The underside of a 500 g toy robot, which ties legs, drive and steering together. Datum: the floor under the body's middle, y to the rear, z up.

- Legs: 2 mm shoe walls stand on this part at z 9, with screw pilots above (±16.5, −20.2) and (±24, 53.2).
- Gearbox: lugs with 2.8 mm holes at (0, −11.6), underside z 19, and (0, 41), z 11.7. Axle tubes, 7 mm, at y 25, z 16, to x ±30.8; belly of 12.8 radius about them, with a flat slope that rises forward at 25° from y 19.6, z 4.4; x −1.5 to 17.
- Tyres: 32 diameter, 10 wide, 76 apart.
- Steering fork: 4.2 mm post at (−9.4, −45), shoulder at z 12, turning from straight to 35° clockwise. Its two wheels are 18 mm in diameter, x −6 to 5.8 when straight, with their axis at y −43, z 9. One's 5 mm hub reaches 20.7 from the post; hub and post share the nose's 1.2 N.
- Nose cover: inside half width 13.5 at y −42, 11.5 at y −58, front −59.4.

Floor clearance 3 mm. 100,000 a year.

Legs, gearbox and fork must keep their places to each other, so one ABS injection moulding holds all three. Its 2 mm floor lies 4 mm above ground and rises to the shoes at z 9. Ten ribs stand inside the shoe walls and locate them, and the leg screws go up through wells from below.

The gearbox sits on two 5.6 mm posts on the centre line. Alone they would let the body rock, so a rib under each axle tube, at x ±27.5, stops about 0.1 mm short of it. Windows in the floor let the tyres and the gearbox's belly through. The belly's window reaches further forward of the axle than behind it, because of the front slope: at the floor's top that reaches y 16.2, just where a window centred on the axle would end, and would touch it. The edge lies at y 15.4, which leaves 0.8 mm along the floor and 0.3 mm square to the slope.

Forward, a 1.8 mm tongue reaches into the nose, with its underside at z 20.7, clear of the wheels. It carries a long bush, bored 4.4 for the post. A curved wall of radius 18.8 to 21 hangs from it to z 11.5 and rests on the hub, which rolls along it. A stop at each end sets straight and 35°.

CAD program (CadQuery, mm):

```python
"""Chassis."""

import math
import cadquery as cq

FRONT, BACK = -1, 1
SIDES = (-1, 1)
WALL, THIN = 2.0, 1.5
DRAFT = 1.0
RIB_DRAFT = 0.6
LIP_PLAY = 0.15
COVE = WALL / 2
THIN_COVE = THIN / 2
SHUT_OFF = 4  # lean of an edge along which the mould's halves shut on each other
BOSS_D, PILOT_D, SCREW_HOLE, WELL_D, WELL_WALL, WELL_FLOOR = 5.6, 2.15, 2.8, 5.6, 1.3, 1.8  # for 2.6 tapping screws
SOLE_Z = 9
FLOOR_Z = 4
FOOT = ((3, 28.5, 57, 46), (12, 28.5, 57, 46), (20, 26.5, 54.5, 45), (27, 23, 49, 42), (32, 19.5, 42.5, 37), (35.5, 15, 34, 30), (38, 7, 20, 18))
FOOT_FULL = 0.78
FOOT_X = 32
STRAP = 1.2
STRAP_Y = -33
PANEL_Y = -25
PACK_W = 70
HEEL_Y = 58
CHASSIS_SCREWS = [*[(s * 16.5, PANEL_Y + 4.8) for s in SIDES], *[(s * 24, HEEL_Y - 4.8) for s in SIDES]]
SOLE_RIBS, SOLE_RIB_H = [(FOOT_X, -55, 0), (FOOT_X + 21, -42, 90), (FOOT_X + 27, -8, 90), (FOOT_X + 27, 8, 90), (FOOT_X + 15, 41, 0)], 2.5  # x, y, turn: they locate the shoes on the soles, and the heel's stands beside the tyre
AXLE = (25, 16)
CASE_DEPTH = 15.5
TUBE_D = 7
WHEEL_W = 10
TRACK = 76
HUB_X = 31
SADDLE_X = 27.5
CASE_LUGS = [(AXLE[0] - 36.6, 19), (AXLE[0] + 16, 11.7)]
CASTOR_Y = -43
CASTOR_D = 18
KINGPIN_X, TRAIL, STEER = 9.4, 2, 35
SWIVEL, CASTOR_Z = (-KINGPIN_X, CASTOR_Y - TRAIL), CASTOR_D / 2
FORK_Z = 12
POST_D = 4.2
SWIVEL_PLAY = 0.2
TONGUE_Z = 20.7
TONGUE_T = 1.8
ROLLER_D, TRACK_IN, TRACK_OUT, TRACK_STOP = 5, 18.8, 21, 1.5  # radii of the track about the swivel
ARCH_Y = -35
TONGUE = [(-10, -34), (-13, -42), (-12.8, -46), (-11.5, -49), (-4, -59), (8, -59), (12.4, -50), (12.4, -39.5), (10, -34)]


def tan(degrees):
    return math.tan(math.radians(degrees))


def rect(u, v, width, height):
    return [(u + a * width / 2, v + b * height / 2) for a, b in ((-1, -1), (1, -1), (1, 1), (-1, 1))]


def span(u0, u1, v0, v1):
    return [(u0, v0), (u1, v0), (u1, v1), (u0, v1)]


def flipped(points, side):
    return [(side * u, v) for u, v in points]


def inset(points, by):
    """A polygon with all its sides moved inward."""
    ring = [cq.Vector(x, y, 0) for x, y in points]
    turn = math.copysign(1, sum(a.cross(b).z for a, b in zip(ring, ring[1:] + ring[:1])))
    moved = []
    for a, b, c in zip(ring[-1:] + ring[:-1], ring, ring[1:] + ring[:1]):
        m, n = (cq.Vector(0, 0, turn).cross(e).normalized() for e in (b - a, c - b))
        corner = b + (m + n) * (by / (1 + m.dot(n)))
        moved.append((corner.x, corner.y))
    return moved


def outline(points, z, radius=0):
    wire = cq.Wire.makePolygon([cq.Vector(x, y, z) for x, y in points], close=True)
    return wire.fillet2D(radius, wire.Vertices()) if radius else wire


def ruled(wires):
    return cq.Workplane(obj=cq.Solid.makeLoft(wires, True))


def prism(points, a, b, draft=DRAFT, radius=0):
    """A polygon drawn from a to b. It narrows by the draft, or widens if that is negative."""
    return ruled([outline(points, a, radius), outline(inset(points, abs(b - a) * tan(draft)), b, radius)])


def cone(at, a, b, d, draft=0):
    """A round post of diameter d at a, drawn to b. It narrows by the draft, or widens if that is negative."""
    start, way, length = cq.Vector(at[0], at[1], a), cq.Vector(0, 0, math.copysign(1, b - a)), abs(b - a)
    if draft:
        return cq.Workplane(obj=cq.Solid.makeCone(d / 2, d / 2 - length * tan(draft), length, start, way))
    return cq.Workplane(obj=cq.Solid.makeCylinder(d / 2, length, start, way))


def arch(row, side, full, x=0):
    """One half of a level section. full: 0.55 is an ellipse, 1 nearly square. It leans in from y = 0."""
    z, width, depth = row[0], row[1], row[2 if side == FRONT else 3]
    lean = min(full * depth * tan(1.5), 0.1 * width)
    points = [(width, 0), (0, depth), (-width, 0)]
    tangents = [(-lean, full * depth), (-full * width, 0), (-lean, -full * depth)]
    return cq.Edge.makeSpline(
        [cq.Vector(x + u, side * v, z) for u, v in points],
        tangents=[cq.Vector(6 * u, 6 * side * v, 0) for u, v in tangents],
        parameters=[0, 0.5, 1],
        scale=False,
    )


def section(row, full, x=0):
    return cq.Wire.assembleEdges([arch(row, FRONT, full, x), arch(row, BACK, full, x)])


def sole_loft(rows, x):
    """A sole's outline, grown by a different amount at each height."""
    return ruled([section((z, *(size + grow for size in FOOT[0][1:])), FOOT_FULL, x) for z, grow in rows])


def pilot(at, top, bottom, d=PILOT_D):
    """The drafted hole in which a tapping screw forms its thread."""
    return cone(at, top, bottom, d, RIB_DRAFT)


def chassis_skin(wall):
    """Two soles and the bridge between them. The room has a radius all round its floor."""
    low, high = FLOOR_Z + wall, SOLE_Z + bool(wall)
    grow = [(z, STRAP + 0.3 - wall - (SOLE_Z - z) * tan(4)) for z in (low, high)]
    soles = [sole_loft(grow, s * FOOT_X) for s in SIDES]
    bridge = prism(inset(span(-PACK_W / 2 + 0.5, PACK_W / 2 - 0.5, PANEL_Y - 5, HEEL_Y), wall), high, low, 3, max(2.5 - wall, COVE + 0.2))
    nose = prism(inset(span(-21.3, 21.3, -70, PANEL_Y), -wall), SOLE_Z + 2, 0, -DRAFT)
    if wall == WALL:
        sole = soles[1].cut(nose).faces("<Z").edges().fillet(COVE)
        return bridge.cut(nose).faces("<Z").edges().fillet(COVE).union(sole).union(sole.mirror("YZ"))
    return soles[0].union(soles[1]).union(bridge).cut(nose)


def under_tongue():
    """The room of the steering wheels. Its sides lean, and the arch's front edges with them."""
    return prism(span(-15, 15, -62, ARCH_Y), TONGUE_Z, 0, -SHUT_OFF)


def wheel_arch(wall):
    vault = prism(inset(span(-11, 11, ARCH_Y - 1 - 3 * wall, PANEL_Y - 0.2), wall), FLOOR_Z - wall, TONGUE_Z + (0 if wall else TONGUE_T), RIB_DRAFT)
    if wall:
        return vault.edges().filter(lambda e: e.Center().y > ARCH_Y and e.Center().z > FLOOR_Z).fillet(THIN_COVE)
    return vault.cut(under_tongue())


def arch_relief():
    """The arch's back stands in for the chassis's own wall, which is cut away behind it."""
    return prism(span(-9, 9, PANEL_Y, PANEL_Y + 2 * WALL), FLOOR_Z + WALL, SOLE_Z + 1, -RIB_DRAFT)


def sole_ribs():
    """Ribs that stand up inside the shoes' walls, each with a lead-in."""
    ribs = []
    for x, y, turn in SOLE_RIBS:
        shoe = (STRAP if y > STRAP_Y else 0) - WALL - LIP_PLAY
        rows = ((FLOOR_Z + 1, 0), (SOLE_Z - 0.5, 0.2), (SOLE_Z - 0.1, shoe), (SOLE_Z + 1.2, shoe - 0.05), (SOLE_Z + SOLE_RIB_H, shoe - 0.7))
        rib = (
            prism(rect(0, 0, 1.2, 8), SOLE_Z + 4, FLOOR_Z, -RIB_DRAFT)
            .rotate((0, 0, 0), (0, 0, 1), turn)
            .translate((x, y, 0))
            .intersect(sole_loft(rows, FOOT_X))
        )
        ribs += [rib, rib.mirror("YZ")]
    return ribs


def roller_track():
    """A curved wall under the tongue, with a stop at each end of the roller's way."""
    low, edge = CASTOR_Z + ROLLER_D / 2, ROLLER_D / 2 + 0.02
    ring = cone((0, 0), low, TONGUE_Z, 2 * TRACK_OUT, -RIB_DRAFT).cut(cone((0, 0), low, TONGUE_Z, 2 * TRACK_IN, RIB_DRAFT))
    stops, ends = [], []
    for turn, way in ((0, 1), (-STEER, -1)):
        stop = prism(span(TRACK_IN - 0.8, TRACK_OUT - 0.1, TRAIL + way * edge, TRAIL + way * (edge + TRACK_STOP)), CASTOR_Z - 1, TONGUE_Z, -RIB_DRAFT)
        stops.append(stop.rotate((0, 0, 0), (0, 0, 1), turn))
        u, v = 1.5 * TRACK_OUT, 1.5 * (TRAIL + way * (edge + TRACK_STOP / 2))
        c, s = math.cos(math.radians(turn)), math.sin(math.radians(turn))
        ends.append((u * c - v * s, u * s + v * c))
    track = ring.intersect(prism([(0, 0), *ends], 0, TONGUE_Z, 0))
    for stop in stops:
        track = track.union(stop)
    return track.translate((*SWIVEL, 0))


top = TONGUE_Z + TONGUE_T

room = chassis_skin(WALL)
for at in CHASSIS_SCREWS:
    room = room.cut(cone(at, SOLE_Z, 0, WELL_D + 2 * WELL_WALL, -DRAFT))
part = chassis_skin(0).cut(room)
for rib in sole_ribs():
    part = part.union(rib)

# Tongue inside the nose, with the swivel's bush and the roller's track
part = (
    part.union(wheel_arch(0))
    .union(prism(TONGUE, TONGUE_Z, top, 0, 1))
    .union(prism(span(-11, 11, PANEL_Y - 1, PANEL_Y + 1), FLOOR_Z, SOLE_Z, 0))
    .cut(wheel_arch(TONGUE_T))
    .cut(arch_relief())
    .union(cone(SWIVEL, FORK_Z, TONGUE_Z, POST_D + 2.4, -RIB_DRAFT))
    .union(roller_track())
    .cut(cone(SWIVEL, top, FORK_Z, POST_D + SWIVEL_PLAY, -RIB_DRAFT))
)
for s in SIDES:  # these keep the body from rocking on the gear case
    part = part.union(prism(rect(s * SADDLE_X, AXLE[0], 1.2, 10), AXLE[1] - TUBE_D / 2 - 0.15, FLOOR_Z + 1, -RIB_DRAFT))

# Posts for the gear case, windows for its belly (longer ahead, where that slopes) and for the wheels, wells for the screws
for y, z in CASE_LUGS:
    part = part.union(cone((0, y), z, FLOOR_Z + 1, BOSS_D, -RIB_DRAFT))
for y, z in CASE_LUGS:
    part = part.cut(pilot((0, y), z, FLOOR_Z + 1))
windows = [span(-THIN - 0.3, CASE_DEPTH + THIN + 0.3, AXLE[0] - 9.6, AXLE[0] + 8.8), *[flipped(span(HUB_X + 0.3, (TRACK + WHEEL_W) / 2 + 1.3, AXLE[0] - 13.6, AXLE[0] + 13.6), s) for s in SIDES]]
for window in windows:
    part = part.cut(prism(window, 0, FLOOR_Z + WALL + 0.5, 0, 0.5))
for at in CHASSIS_SCREWS:
    part = part.cut(cone(at, SOLE_Z - WELL_FLOOR, 0, WELL_D, -DRAFT)).cut(cone(at, 0, SOLE_Z, SCREW_HOLE))

result = part
```
